- Buoyancy block high in an ROV, round its vertical thruster. It should displace at least 0.2 litres.
- Datum: the front frame's rear face, centreline, ground; mm.
- Thruster axis 47 behind the frame. Its nozzle, 84 across, stands from height 182 to 214 and blows vertically; a foot 22 wide joins it to the frame at height 190.
- The frame offers two 3.5 mm screws, 45 either side at height 178.
- The hull's end lies 137 behind the frame. Its cable glands and the bends of their leads reach height 184 and, above height 140, come to within 94 of the frame.
- Two leads, 5 and 3 thick, rise with their centres 97 to 104 behind the frame, 39 to 51 to starboard.
- Room: 111 between the floats; other leads pass below height 135 and above 205.
- With its screws out, the block must lift straight off.
- Pressure 1.5 MPa. 60 a year.

Rigid closed-cell foam for 150 m, routed from the underside, fills what the thruster and leads leave free. The block is 136 long, 108 wide and 62 high, and displaces about 0.27 litres.

An 86 mm well clears the nozzle by 1 mm and leaves 11 mm walls beside it. A 40 mm wide mouth opens the well toward the frame, so the block lifts past the nozzle's foot. Over the glands the underside steps up to height 186. That leaves a 16 mm thick bridge, which alone joins the two halves. It is the weak spot in handling; in place, each half has its own screw.

A notch 16 wide and 19 deep in the starboard edge lets the two leads rise. Screws would tear out of foam, so each gets a seat 12.2 mm across and 21 deep for a bonded plastic plug.

CAD program (FreeCAD, mm):

```python
"""Deck foam. x runs forward from the vehicle's stern, and the front frame's rear face lies at x = 323; y runs to port, z up from the ground."""

import FreeCAD as App
import Part
from FreeCAD import Vector

FRONT_X = 323
DECK_W, DECK_FOOT, DECK_TOP, DECK_SCREW = 108, 140, 202, (45, 178)
DECK_X, DECK_STEP, DECK_NOTCH = 187, (240, 186), (222, 16, 19)  # its step over the penetrators: x, z; the leads' way up: x, width, depth
WELL_D, WELL_MOUTH = 86, 40  # the vertical thruster's well
ANCHOR_L = 21
ANCHOR_SEAT = 12.2
STAND_OFF = 47  # thruster axis to its mounting face
VERTICAL_X = FRONT_X - STAND_OFF
SIDES = (-1, 1)  # starboard, port

x, wide, deep = DECK_NOTCH
height = DECK_TOP - DECK_FOOT
deck = Part.makeBox(FRONT_X - DECK_X, DECK_W, height, Vector(DECK_X, -DECK_W / 2, DECK_FOOT))

well = Part.makeCylinder(WELL_D / 2, height, Vector(VERTICAL_X, 0, DECK_FOOT))
mouth = Part.makeBox(STAND_OFF, WELL_MOUTH, height, Vector(VERTICAL_X, -WELL_MOUTH / 2, DECK_FOOT))
deck = deck.cut(well).cut(mouth)

r = wide / 2
edge_y = -DECK_W / 2
end_y = edge_y + deep
a = Vector(x - r, edge_y, DECK_FOOT)
b = Vector(x - r, end_y - r, DECK_FOOT)
c = Vector(x + r, end_y - r, DECK_FOOT)
d = Vector(x + r, edge_y, DECK_FOOT)
notch = Part.Wire([
    Part.LineSegment(a, b).toShape(),
    Part.Arc(b, Vector(x, end_y, DECK_FOOT), c).toShape(),
    Part.LineSegment(c, d).toShape(),
    Part.LineSegment(d, a).toShape(),
])
deck = deck.cut(Part.Face(notch).extrude(Vector(0, 0, height)))

step = Part.makeBox(DECK_STEP[0] - DECK_X, DECK_W, DECK_STEP[1] - DECK_FOOT, Vector(DECK_X, -DECK_W / 2, DECK_FOOT))
deck = deck.cut(step)

for s in SIDES:
    seat = Part.makeCylinder(ANCHOR_SEAT / 2, ANCHOR_L, Vector(FRONT_X, s * DECK_SCREW[0], DECK_SCREW[1]), Vector(-1, 0, 0))
    deck = deck.cut(seat)

result = deck.removeSplitter()
Part.show(result)
```
